- Part: the underside of a drone's hollow rear left arm. It also carries the landing leg.
- Datum: rotor axis at the arm's lower edge.
- The arm's opening is 10 mm wide, ending in a round pod of 9.25 mm inner radius. Its root is cut along a hinge axis that crosses the centre line 38 mm inboard, at 52°, running inboard and rearward. Four wires, up to 0.8 mm thick, leave along that axis by a way 6.6 mm wide and open below.
- Screw bosses: 10.9 mm inboard, 5.6 mm either side, ending 1.0 mm up; and 33.4 mm inboard, 2.1 mm rearward, ending 2.3 mm up. They take 1.4 mm screws with 2.7 mm heads. At the first two, the arm's lower edge has a pocket 12.7 mm wide and 1.0 mm deep, from 6.0 to 12.9 mm inboard.
- Motor: 8 × 20 mm, 9.8 to 29.8 mm inboard, axis 5.75 mm up. It must be pressed up into the arm by a 1 mm rubber pad and kept from sliding.
- Lower shaft bearing: 5 × 2.5 mm, from 0.2 mm below the datum.
- Lamp board: 8 × 5 × 0.8 mm, upright, 5 mm outboard.
- Leg: pivots 5.8 mm outboard and 3.4 mm down on a level cross axis, a 1.4 mm screw. Its two cheeks are 2.0 mm apart, and it stops against a face 2.2 mm above the pivot.
- One leg may carry the whole craft, 1.5 N.

Most of this part is a 1 mm ABS plate, moulded with everything that the drive needs from below standing on it.

Under the pod it becomes a disc that reaches 1.2 mm below the arm. That gives the leg its stop face and makes room for the bearing's seat, which is 4.97 mm wide so that the bearing presses in. A 2 mm lug hangs from the disc between the leg's cheeks, with a 1.5 mm cross hole.

The motor must find its height in the arm, not here. The two lower cradles therefore stand clear of it and only the pad lifts it, squeezed from 1 to 0.75 mm. Ribs at both ends of the can stop it sliding, which would shift the pinion.

The lamp board leans on a small rib. Two slots under the motor let air in. A tongue follows the hinge axis and covers most of the wires' way; a slit of 1.1 mm stays open on the side away from the rotor, wide enough for a loose wire to slip out. The tongue must grow by 0.9 mm on that side, which leaves 0.2 mm. The added strip's underside must slope up by 0.5 mm towards its edge, or it would strike the body's stop above the hinge when the arm folds. Three screws hold the cover.

CAD program (CadQuery, mm):

```python
"""Rear left cover. The rotor's axis is z, +x points outboard and +y rearward; the arm's lower edge, the brief's datum, lies at z = 26."""

import math
import cadquery as cq

DRAFT = 0.7
PLAY = 0.2
TIGHT = 0.03
CLEAR = 1.6
WELL = 3.0
REAR_SWEEP = 14
REAR_REACH = 38
SKEW = (90 + REAR_SWEEP) / 2  # rear hinge axis to its arm: half a turn lays the arm along the flank
LEG_PIVOT = (5.8, 22.6)
POST = 5.0
ARM_BOTTOM, ARM_TOP, ARM_HALF, ARM_WALL = 26, 37.5, 6, 1
ARM_MID = (ARM_BOTTOM + ARM_TOP) / 2
POD = 10.25
SHOULDER = 13.4
KNUCKLE_END = 8
COVER = 1
COVER_BOTTOM = 24.8
COVER_DISC = 9.5
SHOULDER_SCREW, ROOT_SCREW, ROOT_SEAT = (-10.9, 5.6), (-33.4, 2.1), 27.3
COVER_VENTS = [-20.2, -23.3]
EARS, EAR_HALF = (-12.9, -6), 6.35  # pocket in the shoulder for the cover's ears
LEG_LUG = 1.0
LEG_BORE = 1.5
POD_LIGHT_X = 5.0
MOTOR = (8, 20)
MOTOR_FACE = -9.8
CRADLES = (-13.6, -25.6)
BEARING = (2, 5, 2.5)
BEARING_LOW = 25.8


def lean(height, angle=DRAFT):
    return abs(height) * math.tan(math.radians(angle))


def rib(x0, x1, half, root, tip, draft=DRAFT):
    length, inset = x1 - x0, lean(tip - root, draft)
    return (
        cq.Workplane("XY", origin=((x0 + x1) / 2, 0, root))
        .rect(length, 2 * half)
        .workplane(offset=tip - root)
        .rect(length - 2 * inset, 2 * (half - inset))
        .loft(ruled=True)
    )


def slab(x0, x1, half, start, end):
    return cq.Workplane("XY", origin=(x0, 0, start)).box(x1 - x0, 2 * half, end - start, centered=(False, True, False))


def turned(profile, at=(0, 0)):
    """A profile (radius, height) revolved about the plane's normal."""
    return cq.Workplane("XZ", origin=(at[0], at[1], 0)).polyline(profile).close().revolve(360, (0, 0, 0), (0, 1, 0))


def well(at, mouth, seat, out, d=WELL, clear=CLEAR):
    """A screw's counterbore and its clearance hole."""
    return turned(
        [(0, mouth), (d / 2 + lean(seat - mouth, 0.55), mouth), (d / 2, seat), (clear / 2, seat), (clear / 2, out), (0, out)],
        at,
    )


def rear_plan(inset):
    """A rear arm's outline, its root cut along the hinge's axis, moved in by inset."""
    half, skew = ARM_HALF - inset, math.radians(SKEW)
    root = [(-REAR_REACH - y / math.tan(skew) + inset / math.sin(skew), y) for y in (half, -half)]
    return [*root, (-7 - inset, -half), (-7 - inset, half)]


def motor_bed(grow=0.0):
    return (
        cq.Workplane("YZ", origin=(MOTOR_FACE + 0.1, 0, ARM_MID))
        .circle((MOTOR[0] + grow) / 2)
        .extrude(-MOTOR[1] - 0.2)
    )


def arm_cover():
    """The arm's underside: motor cradles, lower bearing seat, light board's rest and the leg's lug."""
    top, (leg_x, leg_z) = ARM_BOTTOM + COVER, LEG_PIVOT
    seat, rear = (BEARING[1] - TIGHT) / 2, MOTOR_FACE - MOTOR[1]
    bearing_top = BEARING_LOW + BEARING[2]

    cover = (
        cq.Workplane("XY", origin=(0, 0, ARM_BOTTOM))
        .polyline(rear_plan(ARM_WALL + 0.15))
        .close()
        .workplane(offset=COVER)
        .polyline(rear_plan(ARM_WALL + 0.17))
        .close()
        .loft(ruled=True)
    )
    cover = cover.union(slab(EARS[0] + 0.1, EARS[1] - 0.3, EAR_HALF - 0.1, ARM_BOTTOM, top))

    length, width = SHOULDER - 5, 2 * 3.8
    low = cq.Sketch().rect(length - 0.2, width - 0.2).vertices().fillet(0.9)
    high = cq.Sketch().rect(length, width).vertices().fillet(1)
    shoulder = (
        cq.Workplane("XY", origin=(-(SHOULDER + 5) / 2, 0, COVER_BOTTOM))
        .placeSketch(low, high.moved(cq.Location(cq.Vector(0, 0, ARM_BOTTOM - COVER_BOTTOM))))
        .loft(ruled=True)
    )
    cover = cover.union(shoulder)

    pod = cq.Workplane("XY", origin=(0, 0, 20)).circle(POD - 1.5).extrude(10)
    cover = cover.union(slab(-8, EARS[1] - 0.3, EAR_HALF, COVER_BOTTOM + 0.3, ARM_BOTTOM).intersect(pod))

    disc = (
        cq.Workplane("XZ")
        .moveTo(0, COVER_BOTTOM)
        .lineTo(COVER_DISC - 0.3, COVER_BOTTOM)
        .tangentArcPoint((COVER_DISC, COVER_BOTTOM + 0.3), relative=False)
        .lineTo(COVER_DISC, ARM_BOTTOM)
        .lineTo(POD - ARM_WALL - 0.06, ARM_BOTTOM)
        .lineTo(POD - ARM_WALL - 0.06, top - 0.3)
        .lineTo(POD - ARM_WALL - 0.4, top)
        .lineTo(POD - 2.15, top)
        .lineTo(POD - 2.25, COVER_BOTTOM + COVER)
        .lineTo(seat + 1.1, COVER_BOTTOM + COVER)
        .lineTo(seat + 1.05, bearing_top)
        .lineTo(0, bearing_top)
        .close()
        .revolve(360, (0, 0, 0), (0, 1, 0))
    )
    cover = cover.union(disc)

    for x in CRADLES:
        cover = cover.union(rib(x - 0.6, x + 0.6, 2.6, top - 0.3, ARM_MID - 2.6).cut(motor_bed(PLAY)))
    for x in (MOTOR_FACE, rear - 1.35):
        cover = cover.union(rib(x, x + 1.25, 2, ARM_BOTTOM, ARM_MID - 2.4))
    cover = cover.union(rib(seat + 0.6, POD_LIGHT_X, 0.6, ARM_BOTTOM - 0.5, ARM_BOTTOM + 3.6))

    root, tip, radius = ARM_BOTTOM + 0.1, ROOT_SEAT + COVER, (POST - 0.1) / 2
    post = cq.Solid.makeCone(radius, radius - lean(tip - root), tip - root, cq.Vector(*ROOT_SCREW, root))
    cover = cover.union(cq.Workplane(obj=post))

    lug_top = COVER_BOTTOM + 0.2
    profile = (
        cq.Sketch()
        .polygon([(leg_x - 2, lug_top), (leg_x - 1.9, leg_z - 1.9), (leg_x + 1.9, leg_z - 1.9), (leg_x + 2, lug_top), (leg_x - 2, lug_top)])
        .vertices("<Y")
        .fillet(1.8)
    )
    lug = cq.Workplane("XZ").placeSketch(profile).extrude(2, both=True)
    cover = cover.union(lug.intersect(rib(0, 12, LEG_LUG + lean(lug_top - leg_z, 0.55), lug_top, 20, 0.55)))

    # Holes
    cover = cover.cut(
        turned([(0, 24), (1.7, 24), (1.7, BEARING_LOW), (seat, BEARING_LOW), (seat, bearing_top - 0.3), (seat + 0.2, bearing_top), (0, bearing_top)])
    )
    x, y = SHOULDER_SCREW
    inner = y - CLEAR / 2
    cover = cover.cut(
        cq.Workplane("XY", origin=(0, 0, 24))
        .pushPoints([(x, side * (inner + 9) / 2) for side in (1, -1)])
        .rect(CLEAR, 9 - inner)
        .extrude(4)
        .edges("|Z")
        .fillet(CLEAR / 2 - 0.05)
    )
    cover = cover.cut(
        cq.Workplane("XY", origin=(0, 0, 24))
        .pushPoints([(x, 0) for x in COVER_VENTS])
        .rect(2, 5.2)
        .extrude(top + 0.1 - 24)
        .edges("|Z")
        .fillet(0.9)
    )
    cover = cover.cut(well(ROOT_SCREW, ARM_BOTTOM - 0.1, ROOT_SEAT, 30))
    return cover.cut(cq.Workplane("XZ").center(*LEG_PIVOT).circle(LEG_BORE / 2).extrude(3, both=True))


def make_rear_left_cover():
    start, end = 2.6 - KNUCKLE_END, 6
    tongue = (
        slab(start, end, 2.2, ARM_BOTTOM + 0.6, ARM_BOTTOM + 1.6)
        .rotate((0, 0, 0), (0, 0, 1), -SKEW)
        .translate((-REAR_REACH, 0, 0))
    )
    inside = cq.Workplane("XY", origin=(-70, -ARM_HALF + ARM_WALL + 0.2, 20)).box(70, 44.8, 10, centered=False)
    screw = cq.Workplane("XY", origin=(*ROOT_SCREW, 20)).circle((WELL + 0.6) / 2).extrude(10)
    return arm_cover().union(tongue.intersect(inside).cut(screw))


result = make_rear_left_cover()
```
